A bin lift's carriage hangs on two stub shafts a side, 70 mm in diameter and one 200 mm above the other. They stand out from a mast plate, and lift arms turn on their ends. The bin's weight makes the upper arm push its stub and the lower arm pull its stub, with 7.7 kN each in opposite horizontal directions, and twice that on a bump. The part to design links the two stubs. Measured from the mast plate, the 70 mm diameter ends at 169.5 mm, where the arms' shim rings begin. Rain and mud reach it. Four are wanted a year.

Left alone, each stub bends on its own. Welded into one plate they must turn as a pair, so part of the load reaches the mast as twist in the stubs instead of bending.

The plate is 8 mm S235, laser-cut, with round ends: 96 mm wide and 296 mm high. Suppose it carried the whole couple, 7.7 kN × 0.2 m, half of it at each stub. A strip 96 x 8 mm would then see 63 MPa, or 125 on a bump. That is safe in mild steel.

The holes are 70.3 mm, so the plate slides over both stubs before welding, and about 13 mm of metal stays round each. It sits close to the arms, where it helps most, with room left for the weld beside the shims.

The model, in CadQuery:

```python
"""Stub tie. Joins the two stubs of one side close to the arms, so that they turn as a pair under the arms' push and pull.

x = 0 is the middle of the plate's thickness, which sits 155 mm out from the mast plate;
y runs forward from the vehicle's rear axle, and z up from the ground.
"""

import cadquery as cq

TOWER_Y = 200
LIFT_Z = (570, 770)
LINK_L = 500
CARRIAGE_Y = TOWER_Y + LINK_L
STUB_D = 70
TIE_W = 96
TIE_T = 8

result = (
    cq.Workplane("YZ")
    .pushPoints([(CARRIAGE_Y, sum(LIFT_Z) / 2)])
    .slot2D(LIFT_Z[1] - LIFT_Z[0] + TIE_W, TIE_W, 90)
    .pushPoints([(CARRIAGE_Y, z) for z in LIFT_Z])
    .circle(STUB_D / 2 + 0.15)
    .extrude(TIE_T / 2, both=True)
)
```
